Each battery tube on an underwater vehicle has a front end through which nothing passes. It needs a plain closure that can be unscrewed.

- It sits on a flange 88.9 in outside diameter with a 60 bore, whose face centre is the datum.
- The flange has six M3 threads, 7 deep, on an 82 circle, and an O-ring in its face at a mean diameter of 69.5.
- Outside pressure is 1 MPa at full depth, in fresh water. The O-ring must keep its squeeze there, and also under a vacuum test at the surface.
- The screws are M3 x 14 with socket heads.
- Four are needed a year.

The O-ring's groove is in the flange, so the closure can be a flat disc milled from 6061 plate and anodised black. It is 88.9 across, to match the flange, with six 3.4 holes on the 82 circle.

At 8 mm thick it leaves 6 of an M3 x 14 screw for the thread, within the 7 available. A recess 70 across and 1 deep in the outer face leaves 7 mm in the middle.

Taken as a free plate at the seal circle, the middle sees 1.25 × 1 × (34.75/7)² = 31 MPa, far below yield. Stiffness counts for more than strength: it dishes by only about 0.04 mm, so the ring's squeeze hardly changes with depth. Water pressure closes the joint, and the six screws hold it at the surface.

The model, in CadQuery:

```python
"""Blind cap."""

import cadquery as cq

CLEAR = {2: 2.4, 3: 3.4, 4: 4.5, 5: 5.5, 6: 6.6}  # clearance holes by thread
SIDE = {"od": 88.9, "id": 76.2, "seat": 77.2, "bore": 60, "circle": 82, "face": 67, "radial": 73}
END_CAP_T = 8
CAP_SCREWS = 6
CAP_RECESS = (70, 1)

size = SIDE

thick = END_CAP_T
result = (
    cq.Workplane("XY")
    .circle(size["od"] / 2)
    .extrude(thick)
    .faces(">Z")
    .workplane(origin=(0, 0, thick))
    .polarArray(size["circle"] / 2, 0, 360, CAP_SCREWS)
    .hole(CLEAR[3])
    .faces(">Z")
    .workplane(origin=(0, 0, thick))
    .circle(CAP_RECESS[0] / 2)
    .cutBlind(-CAP_RECESS[1])
)
```
